The carrying handle of a 10 kg pool robot is a moulded bar, open underneath. A second part must close it, stiffen it and give the fingers a good hold.

Heights are from the feet of four screw bosses inside the bar:
- Bosses on one straight line, 32 and 96 mm either side of the middle, for 2.9 mm tapping screws 9.5 mm long, from below.
- A rib about 2 mm thick runs inside the bar along the screw line. It reaches 1.7 mm below the boss feet at the middle and 4.5 mm below them at 114 mm from it. Round each screw it leaves 11.5 mm free below the boss.
- The bar's front wall ends about 2 mm above the boss feet, its rear lip 7 mm above.
- At the middle, the front face is about 13 mm ahead of the screw line and the rear edge about 8 mm behind it. The front face is bowed, about 6 mm back at 118 mm from the middle.
- Lift of 200 N, straight up or toward the front.
- No trapped water; no sharp edge for bare wet hands.
- Sun, chlorine, salt.
- 5,000 a year.

An open channel twists and spreads under load; closed underneath it becomes a box. The grip is therefore a trough that is glued along both seams and held by four screws, so that the joint does not rest on glue alone.

It is injection moulded in ASA, which keeps its colour in the sun without paint. Walls are 3 mm. The slope of the front seam, carried back to the screw line, would cut a sharp groove in the floor there, 0.5 mm wide and 0.7 mm deep, and leave 2.3 mm. The slope therefore stops 1 mm ahead of that line, and the floor keeps its full 3 mm. The trough is about 228 mm long and 21 mm deep from front to rear at the middle. It follows the bar's bowed front, and its upper edges step with the two seams.

The underside lies 8 mm below the boss feet, with 7 mm rounds along both edges for the fingers. Screw heads sit up in wells of 6.4 mm bore, out of the fingers' way, with 2.5 mm of plastic between head and boss. That leaves 7 mm of thread in the boss.

The wells are 9.2 mm across outside, with 1.4 mm of plastic round the bore. At 10.4 mm they would stand only 0.3 to 0.5 mm from the nearer wall, a gap too thin for the mould's steel; at 9.2 mm the gap is 0.9 to 1.1 mm.

Both ends stay open, so the handle floods and drains. Left square, the edges of these ends and of the wells' mouths would miss the need for no sharp edge. The ends therefore have 1 mm rounds, and the mouths are eased by 0.5 mm. Where a mouth runs into the nearer of the 7 mm rounds, only about 0.2 mm of this is left, but the edge there is still blunt, at about 114 degrees.

The part in CadQuery (millimetres):

```python
"""Handle grip. Cemented along both seams, it closes the handle to a box; its ends are open, so that it floods and drains.

Z is up and the front is toward -X. The boss feet lie at z = 238, the screw line at x = -49 and the handle's middle at y = 0.
"""

import math
import cadquery as cq

wall = 2.5
draft = 1
clearance = {2.5: 2.9, 2.9: 3.3, 3: 3.4, 3.5: 3.9, 4.2: 4.6}
arm_edge = [(-30, 208), (-55, 240), (-90, 241)]
arm_round = 4
opening = [(-42, 0, 800), (-35, -125, 34), (76, -131, 38), (76, 131, 38), (-35, 125, 34)]
handle_lip_z = 245
grip_front, grip_half, grip_z, grip_round, grip_wall = (-61.8, -55.8), 114, 230, 7, 3
handle_x = -49
handle_boss_z = 238
grip_screws = [(handle_x, y) for y in (-96, -32, 32, 96)]


def tan(degrees):
    return math.tan(math.radians(degrees))


def opening_outline(z, by):
    """The handle's opening as a wire at height z, grown by a margin."""
    points = [cq.Vector(x, y, 0) for x, y, _ in opening]
    arcs = []
    for k, (_, _, radius) in enumerate(opening):
        here = points[k]
        back = (points[k - 1] - here).normalized()
        on = (points[(k + 1) % len(points)] - here).normalized()
        half = back.getAngle(on) / 2
        leg = radius / math.tan(half)
        inward = (back + on).normalized()
        centre = here + inward * (radius / math.sin(half))
        start = centre + (here + back * leg - centre).normalized() * (radius + by)
        middle = centre - inward * (radius + by)
        end = centre + (here + on * leg - centre).normalized() * (radius + by)
        arcs.append([(p.x, p.y) for p in (start, middle, end)])
    path = cq.Workplane("XY", origin=(0, 0, z)).moveTo(*arcs[-1][2])
    for start, middle, end in arcs:
        path = path.lineTo(*start).threePointArc(middle, end)
    return path.close().val()


def grip_body(inside=0):
    """A bar between the handle's front face and its opening, rounded below for the fingers."""
    (middle, end), half = grip_front, grip_half + 4
    top, bottom = handle_lip_z + bool(inside), grip_z + inside
    # The front face is a shallow arc, drafted to a cone
    sagitta = end - middle
    radius = (half**2 + sagitta**2) / (2 * sagitta)
    front = cq.Solid.makeCone(
        radius - (top - bottom) * tan(draft),
        radius,
        top - bottom,
        cq.Vector(middle + inside + radius, 0, bottom),
        cq.Vector(0, 0, 1),
    )
    hole = cq.Solid.makeLoft(
        [opening_outline(z, inside + 0.2 + (top - z) * tan(draft)) for z in (bottom - 1, top + 1)],
        True,
    )
    return (
        cq.Workplane(obj=front)
        .intersect(cq.Workplane("XY").box(70, 2 * half, 100).translate((-35, 0, 240)))
        .cut(cq.Workplane(obj=hole))
        .faces("<Z")
        .edges("not(<Y or >Y)")
        .fillet(grip_round - inside)
    )


def under_handle():
    """What lies below the handle's front wall and below its lip."""
    arm = (
        cq.Workplane("XZ")
        .polyline([*arm_edge, (-90, 200), (-30, 200)])
        .close()
        .extrude(200, both=True)
        .edges(cq.selectors.NearestToPointSelector((-55, 0, 240)))
        .fillet(arm_round)
    )
    # The step between them stands 1 ahead of the screw line, where the shell's slope is clear of the grip's floor
    lip = (
        cq.Workplane("XY")
        .box(1 - handle_x, 400, handle_lip_z - 200, centered=(False, True, False))
        .translate((handle_x - 1, 0, 200))
    )
    return arm.union(lip)


def peg(at, d, z0, z1):
    """A round boss or hole, d across at z0, that widens by the draft angle down to z1."""
    length = z0 - z1
    return cq.Workplane(
        obj=cq.Solid.makeCone(
            d / 2 + length * tan(draft), d / 2, length, cq.Vector(*at, z1), cq.Vector(0, 0, 1)
        )
    )


ends_top, ends_bottom = handle_lip_z + 1, 220
low_half = grip_half - (ends_top - ends_bottom) * tan(draft)
ends = (
    cq.Workplane("YZ")
    .polyline([
        (-grip_half, ends_top),
        (-low_half, ends_bottom),
        (low_half, ends_bottom),
        (grip_half, ends_top),
    ])
    .close()
    .extrude(-70)
)

grip = grip_body().cut(grip_body(grip_wall)).intersect(ends)
# Rounds on both open ends, inside and out, but not along the top, where the seams are
grip = grip.faces("<Y or >Y").edges("not >Z").fillet(1)
grip = grip.intersect(under_handle())

# Wells for the screws, slim enough to leave the mould 0.9 of steel beside them
well_limit = grip_body(1)
for at in grip_screws:
    grip = grip.union(peg(at, 9.2, handle_boss_z, grip_z).intersect(well_limit))
    grip = grip.cut(peg(at, 6.4, handle_boss_z - wall, grip_z - 1))
grip = grip.cut(
    cq.Workplane("XY", origin=(0, 0, grip_z))
    .pushPoints(grip_screws)
    .circle(clearance[2.9] / 2)
    .extrude(handle_boss_z + 1 - grip_z)
)

# Their mouths, eased for the fingers by 0.5, and by about 0.2 where they run into the rounds below
mouth = (
    cq.Workplane("XZ")
    .moveTo(0, -1)
    .lineTo(5.2, -1)
    .lineTo(5.2, -0.1)
    .lineTo(4.2, -0.1)
    .threePointArc((4.2 - math.sqrt(0.5), 0.9 - math.sqrt(0.5)), (3.2, 0.9))
    .lineTo(3.2, 2)
    .lineTo(0, 2)
    .close()
    .revolve(360, (0, 0, 0), (0, 1, 0))
)
for x, y in grip_screws:
    grip = grip.cut(mouth.translate((x, y, grip_z)))

result = grip
```
